Two linkages lift the table top and must turn together. A pair of bars, one on each side, ties their cranks and takes the push of the lift's actuator. That makes 600 a year.

Datum is the front crank pivot; the rear one is 954 mm behind it on the same line. At each pivot a screw with a 16 mm shoulder stops against the bar's outer face. Its M12 thread is 18 mm long and gets a thin lock nut behind the bar. A cross beam is bolted to the inner face by two M8 screws, 18 mm apart along the bar, centred 342.5 mm from the datum.

The beam brings up to 4.3 kN into each bar, at up to 6 degrees to its length, along a line that meets the bar's centre line 390 mm from the datum. Either stretch may be pushed or pulled. Between crank arm and bearing blocks there are 25 mm for bar and nut.

The bar is a strut, a tie and a light beam at once. I use flat S355, 32 x 12 mm, laser cut, with rounded ends 16 mm beyond the pivots.

The 12 mm thickness gives each M12 pivot screw one diameter of thread in the bar itself, with the lock nut as a second hold. Bar and nut together take 18 of the 25 mm.

The slope of the push puts about 0.45 kN across the bar. That bends it by 450 × 390 × 612 / 954 = 113 Nm, or 56 MPa at the M8 holes, and the direct load adds 15 MPa. The pivot screws pull beside the bar's mid-plane and bend it sideways too, for which S355 leaves room. If the whole 4.3 kN pushes on the longer stretch of 612 mm, it would buckle sideways only at about 25 kN.

The beam's holes are 8.5 mm, plain, so its screws clamp the bar. The bar is powder coated with the threads masked.

CAD program (OpenSCAD, mm):

```openscad
// Timing bar.

$fn = 96;

SIDES = [1, -1];  // the beam's two screws, behind and before its middle
PIVOT_Y = [84, 1038];
PLATE = 12;
PUSH_EYE = 390;
PUSH_BEAM = [35, 20, 0];
PUSH_SCREW = 9;
CLEVIS_OUT = 30;
PUSH_Y = PUSH_EYE - CLEVIS_OUT - PUSH_BEAM[0] / 2;

span = PIVOT_Y[1] - PIVOT_Y[0];

module rounded_rect(size, r) {
    offset(r = r)
        square([size[0] - 2 * r, size[1] - 2 * r], center = true);
}

rotate([90, 0, 90])
    linear_extrude(height = PLATE, center = true)
        difference() {
            translate([span / 2, 0])
                rounded_rect([span + 32, 32], 14);

            for (y = [0, span])
                translate([y, 0])
                    circle(d = 12);

            for (s = SIDES)
                translate([PUSH_Y + s * PUSH_SCREW, 0])
                    circle(d = 8.5);
        }
```
